A gripper finger's holder turns on this pin. Datum: the middle of the fixed post, along the pin.

The post is 14.8 mm wide with a reamed 4.5 mm bore, whose lead-ins leave 14.2 mm to bear on. The holder has two side plates, 2 mm thick, with reamed 3.00 mm holes. Their inner faces belong 7.5 mm from datum on each side, and the pin must hold that end play without shims. For repairs the front plate comes off while the pin stays in the rear one.

The load is up to 150 N across the pin, with 39 degrees of turn per pick and a million picks on grease. Juice and damp reach the joint. Quantity is 2,000 a year.

Two plates to be held at a set distance suggest a pin with shoulders. The journal is 15 mm long, so the plates stand against its ends and leave 0.1 mm on each side of the post.

Its diameter is 4.45 mm, with 0.05 mm of play in the bore. The pressure is 150 / (4.45 × 14.2) = 2.4 MPa, which grease can manage.

The two ends differ. The rear one is 3.02 mm and 2 mm long, pressed into its plate. The front one is 2.98 mm, so that plate slips off by hand. It is 2.5 mm long and stands 0.5 mm out, which leads the plate on. Each end shears with 75 N on 7 mm², about 11 MPa.

I turn it from 303 stainless bar, which cuts freely and resists the damp. Both ends are chamfered by 0.3 mm.

The part in CadQuery (millimetres):

```python
"""Pivot pin. Its short end is pressed into the rear side plate; the front plate slips onto the long one, and the journal runs in the post."""

import cadquery as cq

LEAD_IN = 0.3
EDGE_BREAK = 0.1
PRESS, FIT, PLAY = 0.02, 0.02, 0.05  # a pressed end is so much over its reamed hole; a spigot and a journal are so much under
HOLDER_GAP = 15  # between the side plates
PIN_D = 3
PIN_JOURNAL_D = 4.5
PIN_PROUD = 0.5  # of the pivot pin's front end, which leads the front plate on
PLATE_T = 2
PIVOT_PIN = (PIN_JOURNAL_D - PLAY, HOLDER_GAP), (PIN_D - FIT, PLATE_T + PIN_PROUD), (PIN_D + PRESS, PLATE_T)  # journal, front end, rear end


def shoulder_pin(journal, top, bottom, lead_in=LEAD_IN):
    """A journal about z = 0 with a thinner end on each side; each is given as (diameter, length)."""
    journal_d, journal_l = journal
    pin = cq.Workplane("XY").circle(journal_d / 2).extrude(journal_l / 2, both=True)
    pin = pin.faces("|Z").edges().chamfer(EDGE_BREAK)
    for side, (d, length) in ((">Z", top), ("<Z", bottom)):
        pin = pin.faces(side).workplane().circle(d / 2).extrude(length)
    return pin.faces("<Z or >Z").edges().chamfer(lead_in)


result = shoulder_pin(*PIVOT_PIN)
```
